This part closes the gears on the far side of a tracked robot and carries the outer ends of three shafts. Datum: the side plate's face and the main axle; x rearward, y down.

- Main hub at (0, 0): two bearings 30 × 42 × 7, 32 to 46 mm out; seal 30 × 40 × 4, 47 to 51 mm out.
- Drive shaft at (39.5, 17): bearing 10 × 19 × 5 from 32.
- Flipper shaft at (−28.3, 17): needle cup 10 × 14 × 10 from 32.

Gears of 52, 38 and 23.4 mm diameter turn on these axes, up to 31 mm out. The flipper pinion pushes with 2.2 kN, shared with its motor. A 9 mm countersink at (−45.3, 12.8) in the plate must be sealed in.

A wheel turns outside: bore radius 74 from 14 mm out, web at 40 beyond radius 55 and at 45.5 within radius 46, hub at 52. Mud and hosing; 60 a year.

Three shafts must stay parallel and at their gear distances, so one rigid piece holds all three bearing seats. At 60 a year I mill it from 6061. The outside comes first. Then the gear room and all three seats are cut from the open side in one set-up, which is why every bearing enters from within.

The room follows the gears with 1.5 mm of clearance, and its walls are 3.5 mm thick. The 7 mm floor ends 39 mm from the plate, 1 mm under the wheel's web. Within the web's deeper middle, a 50 mm boss rises to 51 mm for the hub's bearings and the seal, and a bridge from it, 44 mm high, backs the needle cup.

Six M4 screws hold the 4 mm flange, and two 4 mm dowels place it. A lobe of 7.5 mm radius leaves 3 mm of sealing land outside the motor screw's countersink.

The part in CadQuery (millimetres):

```python
"""Far gear case.

Z = 0 is the side plate's inner face, 10 mm below the outer face on which the case stands.
The near case is drawn first, with y up; its mirror image is the far one, with y down.
"""

import cadquery as cq
from math import acos, atan2, cos, degrees, dist, radians, sin, sqrt

TIGHT = 0.01
CUP_TIGHT = 0.03
SLIDE = 0.02  # play of a dowel in the piece that slides over it
CLEAR = {2: 2.4, 2.5: 2.9, 3: 3.4, 4: 4.5, 5: 5.5, 6: 6.6}  # ISO 273 medium


def polar(r, angle, x=0.0, y=0.0):
    return x + r * cos(radians(angle)), y + r * sin(radians(angle))


def circle_of(pcd, count, first=0.0, at=(0, 0)):
    return [polar(pcd / 2, first + 360 * k / count, *at) for k in range(count)]


PLATE_T = 10
DRIVE_TEETH, DRIVE_PINION, MOTOR_DROP = 50, 36, 17
FLIP_MODULE = 1.5
FLIP_TEETH = 31
FLIP_PINION = 13
FLIP_SHIFT = 0.3
FLIP_PINION_D = FLIP_MODULE * (FLIP_PINION + 2 + 2 * FLIP_SHIFT)
DRIVE_AT = (sqrt(((DRIVE_TEETH + DRIVE_PINION) / 2) ** 2 - MOTOR_DROP**2), -MOTOR_DROP)
FLIP_AT = (-sqrt((FLIP_MODULE * (FLIP_TEETH + FLIP_PINION) / 2) ** 2 - MOTOR_DROP**2), -MOTOR_DROP)
MOTOR_PCD = 35
MOTOR_TURN = {at: degrees(atan2(at[1], at[0])) + 45 for at in (DRIVE_AT, FLIP_AT)}
MOTOR_SCREWS = [p for at, turn in MOTOR_TURN.items() for p in circle_of(MOTOR_PCD, 4, turn, at)]
CASE_SCREWS = [(0, 38), (-42, 14), (-44, -38), (4, -44), (62, -40), (52, 14)]
CASE_DOWELS = [(18, 34), (-22, -42)]
CASE_LOBE = (*min(MOTOR_SCREWS), 7.5)  # the flange seals round the foremost motor screw's countersink
CASE_FLOOR, CASE_END, HUB_SEAL, NEEDLE = 42, 61, (30, 40, 4), (10, 14, 10)


def at_height(z):
    return cq.Workplane("XY", origin=(0, 0, z))


def wrap(z, *circles):
    """A band drawn tight round circles (x, y, r), given anticlockwise."""
    ways = [
        degrees(atan2(b[1] - a[1], b[0] - a[0]) - acos((a[2] - b[2]) / dist(a[:2], b[:2])))
        for a, b in zip(circles, circles[1:] + circles[:1])
    ]
    band = at_height(z)
    for k, (x, y, r) in enumerate(circles):
        start, sweep = ways[k - 1], (ways[k] - ways[k - 1]) % 360
        first, middle, last = (polar(r, start + sweep * t, x, y) for t in (0, 0.5, 1))
        band = band.lineTo(*first) if k else band.moveTo(*first)
        band = band.threePointArc(middle, last)
    return band.close()


def bore(steps, at=(0, 0)):
    """A stepped bore of (diameter, z)."""
    profile = [(0, steps[0][1]), *[(d / 2, z) for d, z in steps], (0, steps[-1][1])]
    return cq.Workplane("XZ").polyline(profile).close().revolve(360, (0, 0), (0, 1)).translate((*at, 0))


def make_near_gear_case():
    seal_d, seal_z, needle_d, needle_end = HUB_SEAL[1], CASE_END - HUB_SEAL[2], NEEDLE[1], CASE_FLOOR + NEEDLE[2]
    ears = [(*q, 6) for q in (*CASE_SCREWS, CASE_DOWELS[0])]

    def around(gap):
        return wrap(
            PLATE_T,
            (0, 0, DRIVE_TEETH / 2 + 1 + gap),
            (*FLIP_AT, FLIP_PINION_D / 2 + gap),
            (*DRIVE_AT, DRIVE_PINION / 2 + 1 + gap),
        )

    return (
        wrap(PLATE_T, *ears[:2], CASE_LOBE, *ears[2:]).extrude(4)
        .union(around(5).extrude(CASE_FLOOR + 7 - PLATE_T))
        .union(wrap(CASE_FLOOR, (0, 0, 25), (*FLIP_AT, 10)).extrude(needle_end + 2 - CASE_FLOOR))
        .union(at_height(CASE_FLOOR).circle(25).extrude(CASE_END - CASE_FLOOR))
        .cut(around(1.5).extrude(CASE_FLOOR - PLATE_T))
        .cut(bore([
            (43, CASE_FLOOR),
            (42 - TIGHT, CASE_FLOOR + 0.5),
            (42 - TIGHT, CASE_FLOOR + 14),
            (38, CASE_FLOOR + 14),
            (38, seal_z),
            (seal_d, seal_z),
            (seal_d, CASE_END - 0.5),
            (seal_d + 1, CASE_END),
        ]))
        .cut(bore([
            (needle_d + 1, CASE_FLOOR),
            (needle_d - CUP_TIGHT, CASE_FLOOR + 0.5),
            (needle_d - CUP_TIGHT, needle_end),
        ], FLIP_AT))
        .cut(bore([
            (20, CASE_FLOOR),
            (19 - TIGHT, CASE_FLOOR + 0.5),
            (19 - TIGHT, CASE_FLOOR + 5),
            (14, CASE_FLOOR + 5),
            (14, CASE_FLOOR + 5.5),
        ], DRIVE_AT))
        .cut(at_height(PLATE_T).pushPoints(CASE_SCREWS).circle(CLEAR[4] / 2).extrude(4))
        .cut(at_height(PLATE_T).pushPoints(CASE_DOWELS).circle((4 + SLIDE) / 2).extrude(4))
    )


piece = make_near_gear_case()

result = piece.mirror("XZ")
```
